- Covers the top of a live battery terminal bolt against dropped tools, and stays on when the bolt is taken out.
- Datum: the bearing face under the bolt's head, z = 0.
- Bolt head: 23 mm across up to z = 3.3, then a crown 21 mm across up to z = 4.5.
- Socket in the crown for a 6 mm hexagon key, 6.9 mm over the corners. The key and a voltmeter probe must reach it with the cover in place.
- The bolt is stainless steel, tightened to 20 N m with the key; the cover carries none of this.
- Battery room, -20 to +50 °C, traces of acid, wiping with a damp cloth.
- 40,000 needed each year.

A loose cap would get lost at the first torque check, so the cover is EPDM vulcanised onto the head itself. The rubber insulates, and takes acid traces and cold.

It fills the step round the crown, 1 mm thick and 1.2 mm high, and comes out flush with the 23 mm head. Over the crown it is 0.8 mm thick, which puts its top at z = 5.3. The top edge is rounded by 0.5 mm.

An 8.2 mm hole leaves about 0.6 mm round the key's corners and lets a probe touch the metal. In the mould a pin shuts off the socket there, so no rubber runs in. The head's side below z = 3.3 stays bare: the cover guards against a tool laid across the top, not against one that touches the side.

CAD program (OpenSCAD, mm):

```openscad
// Bolt cover. Insulates the bolt's head; the hole lets in the key or a test probe.

$fn = 96;
eps = 0.01;

HEAD_D = 23;
HEAD_H = 4.5;
CROWN_D = 21;
COVER_H = 2;
COVER_T = 0.8;
PROBE_D = 8.2;
COVER_R = 0.5;  // fillet of the top edge
COVER_Z = HEAD_H + COVER_T - COVER_H;

// Cylinder on z = 0 with its top edge rounded by r
module rounded_cylinder(d, h, r) {
    rotate_extrude()
        polygon(concat(
            [[0, 0], [d / 2, 0]],
            [for (a = [0 : 5 : 90]) [d / 2 - r + r * cos(a), h - r + r * sin(a)]],
            [[0, h]]
        ));
}

difference() {
    translate([0, 0, COVER_Z])
        rounded_cylinder(HEAD_D, COVER_H, COVER_R);
    cylinder(d = CROWN_D, h = HEAD_H);
    cylinder(d = PROBE_D, h = HEAD_H + COVER_T + eps);
}
```
